One side of our wash rack needs a post at mid-length. It supports five shelf bearers and carries two ball knobs. We need 60 a year.

Heights are from the rack's underside. The post stands on the inside of the lower runner and ends under the top bar, whose lower side is at 568 mm. The bearers' tops lie at 93, 199, 305, 411 and 517 mm, and their backs are 8 mm inboard of the runner's inner face. The knobs face outwards at 101 and 425 mm. Each has an M6 stud, 7.5 mm long.

Five loaded shelves put about 360 N on this side. The rack goes through detergent and 95 °C water several times a day. Runner, bar and bearers are stainless steel.

Flat bar, 30 × 8 mm, in stainless 316 needs only a saw cut at 568 mm and two tapped holes.

The 8 mm thickness fills the space between the bearers' backs and the runner, so both lie flat against the bar for welding, with no packing. It also gives the knobs their thread: the 7.5 mm studs end inside the bar and leave nothing to snag a tray. The M6 holes go right through, so washing water can drain from them.

The 30 mm width gives each bearer a weld of useful length. Strength doesn't decide: 360 N on the 192 mm² left beside a knob's hole is 1.9 MPa. A solid bar also has no cavity where water could stay, which a tube would have. Grade 316 stands the hot detergent, and polishing follows welding.

CAD program (FreeCAD, mm):

```python
"""Rack upright."""

import FreeCAD as App
import Part
from FreeCAD import Vector

RACK_Z = 750
RACK_TOP = 1326
HOOP_D = 8
UPRIGHT = (8, 30)
KNOB_ZS = (851, 1175)


def make_rack_upright():
    width, depth = UPRIGHT
    upright = Part.makeBox(width, depth, RACK_TOP - HOOP_D - RACK_Z, Vector(-width / 2, -depth / 2, 0))
    holes = [
        Part.makeCylinder(6 / 2, width, Vector(-width / 2, 0, z - RACK_Z), Vector(1, 0, 0))
        for z in KNOB_ZS
    ]
    return upright.cut(holes)


result = make_rack_upright()
Part.show(result)
```
